This part ties the front of a plastic spray tank to the beam ahead of it, while other parts carry the tank's weight. From the middle of the beam's 30 mm wide underside, vertical M5 bolts stand at 85 mm to either side; the tank's two M6 threads face the beam, also 85 mm to either side, 61.5 mm lower and 54 mm behind the beam's centreline, and the tank's moulding can shift them by 3 mm fore and aft and 1 mm otherwise. It holds 160 N fore and aft, half of a full tank at 1 g, among spray and wash water, and 2,000 are needed a year.

One bend joins a horizontal face to a vertical one, so this is laser-cut 2.5 mm 5052 sheet with its lip bent down, then tumbled and anodised. It is 200 mm wide, which leaves 15 mm beyond each bolt.

The beam's bolts pass through slots with 4 mm of travel each way, so the lip can slide up to the tank before they are tightened; otherwise the screws would pull on the tank's threads. The lip's 8 mm holes give an M6 screw 1 mm all round.

A window in each face saves mass. The plate is weakest where the bolts' slots lie beside its 130 mm window and 66 mm of width remains: 160 N × 60 mm = 9.6 N·m gives about 140 MPa, against a yield near 195.

The part in build123d (millimetres):

```python
"""Tank bracket. Holds the tank's front; it slides on the beam's bolts until it lies against the tank's inserts.
The beam's centreline is at y = -255 and its underside at z = 2.5, on the plate's top; the tank lies toward +y. The heights among the constants count from the ground."""

import math
from build123d import *

FRONT_ARM_Z, REAR_ARM_Z = 458, 390
FRAME_Z = (FRONT_ARM_Z + REAR_ARM_Z) / 2
BEAM_W = 30
BEAM_H = 45
BEAM_BOTTOM = FRAME_Z - BEAM_H / 2
CROSS_Y = 255
DECK_BOLT = 85
TANK_FRONT = -201
TANK_FACE = TANK_FRONT + 1
TANK_BOLTS, TANK_BOLT_HOLE, TANK_SLOT = {"rear": (60, 385), "front": (85, 340)}, 8, 8  # x and z; holes and slots leave room for the moulding's scatter
INSERT_FLANGE_T = 1
DECK_T = 2.5


def tan(degrees):
    return math.tan(math.radians(degrees))


def box_points(x0, x1, y0, y1):
    return [(x0, y0), (x1, y0), (x1, y1), (x0, y1)]


def anticlockwise(points):
    twice_area = sum(a[0] * b[1] - b[0] * a[1] for a, b in zip(points, [*points[1:], points[0]]))
    return list(points) if twice_area > 0 else list(points)[::-1]


def inset(points, by):
    """The polygon with every side moved inward."""
    points, out = anticlockwise(points), []
    for a, b, c in zip([points[-1], *points], points, [*points[1:], points[0]]):
        p, q = (Vector(*b) - Vector(*a)).normalized(), (Vector(*c) - Vector(*b)).normalized()
        shift = Vector(-p.Y - q.Y, p.X + q.X) * (by / (1 + p.dot(q)))
        out.append((b[0] + shift.X, b[1] + shift.Y))
    return out


def outline(points, radius=0):
    """A polygon as a face, its corners rounded."""
    face = Face(Wire.make_polygon([(*p, 0) for p in anticlockwise(points)]))
    return face.fillet_2d(radius, face.vertices()) if radius else face


def drafted(face, height, draft):
    """A prism on a face of the xy plane, which narrows by the draft toward that height."""
    foot, by = face.outer_wire(), abs(height) * tan(draft)
    if not draft:
        return Solid.extrude(face, (0, 0, height))
    if foot.edges().filter_by(GeomType.LINE, reverse=True):
        return Solid.make_loft([foot, Pos(0, 0, height) * foot.offset_2d(-by, Kind.INTERSECTION)], ruled=True)
    points = anticlockwise([tuple(edge @ 0)[:2] for edge in foot.order_edges()])
    return Solid.make_loft([Wire.make_polygon([(*p, z) for p in ring]) for ring, z in ((points, 0), (inset(points, by), height))], ruled=True)


def pad(profile, start, end, draft=0.0, plane=Plane.XY, mode=Mode.ADD):
    """Extrudes a profile from start to end along the plane's normal; with draft it narrows on the way."""
    add([plane.offset(start) * drafted(face, end - start, draft) for face in profile.faces()], mode=mode)


def pocket(profile, start, end, draft=0.0, plane=Plane.XY):
    pad(profile, start, end, draft, plane, Mode.SUBTRACT)


def flange(plane, width, height, way):
    """A flange bent from the sheet's edge, which is the plane's origin; x runs out of the sheet, y is up, and way is 1 up or -1 down."""
    r, mid = DECK_T, DECK_T / 2 + way * 1.5 * DECK_T
    with BuildSketch(mode=Mode.PRIVATE) as section:
        with Locations((0, mid)):
            Circle(r + DECK_T)
            Circle(r, mode=Mode.SUBTRACT)
        add(outline(box_points(0, 10, mid, mid - way * 10)), mode=Mode.INTERSECT)
        add(outline(box_points(r, r + DECK_T, mid, DECK_T / 2 + way * (height - DECK_T / 2))))
    pad(section.sketch, -width / 2, width / 2, plane=plane)


BRACKET_BEND_Y = TANK_FACE - INSERT_FLANGE_T - 2 * DECK_T
BRACKET_W, BRACKET_H = 2 * (DECK_BOLT + 15), BEAM_BOTTOM - TANK_BOLTS["front"][1] + 12


def bracket_plate():
    slots = [Pos(side * DECK_BOLT, -CROSS_Y) * SlotCenterToCenter(TANK_SLOT, 5.5, rotation=90) for side in (1, -1)]
    return outline(box_points(-BRACKET_W / 2, BRACKET_W / 2, -CROSS_Y - BEAM_W / 2, BRACKET_BEND_Y)) - [*slots, Pos(0, -CROSS_Y + 15) * SlotOverall(130, 36)]


def lip_holes(end):
    """In the plane of the lip that holds that end of the tank: x, and the depth under the beams."""
    x, z = TANK_BOLTS[end]
    return [*(Pos(side * x, BEAM_BOTTOM - z) * Circle(TANK_BOLT_HOLE / 2) for side in (1, -1)), *([Pos(0, BRACKET_H / 2 + 2) * SlotOverall(130, 40)] if end == "front" else [])]


LIP_PLANE = Plane((0, 0, DECK_T), x_dir=(1, 0, 0), z_dir=(0, 1, 0))

plate_, tank_holes = bracket_plate(), Compound(lip_holes("front"))
with BuildPart() as bracket:
    pad(plate_, 0, DECK_T)
    flange(Plane.YZ.shift_origin((0, BRACKET_BEND_Y, 0)), BRACKET_W, BRACKET_H, -1)
    pocket(tank_holes, BRACKET_BEND_Y, 0, plane=LIP_PLANE)

result = bracket.part
```
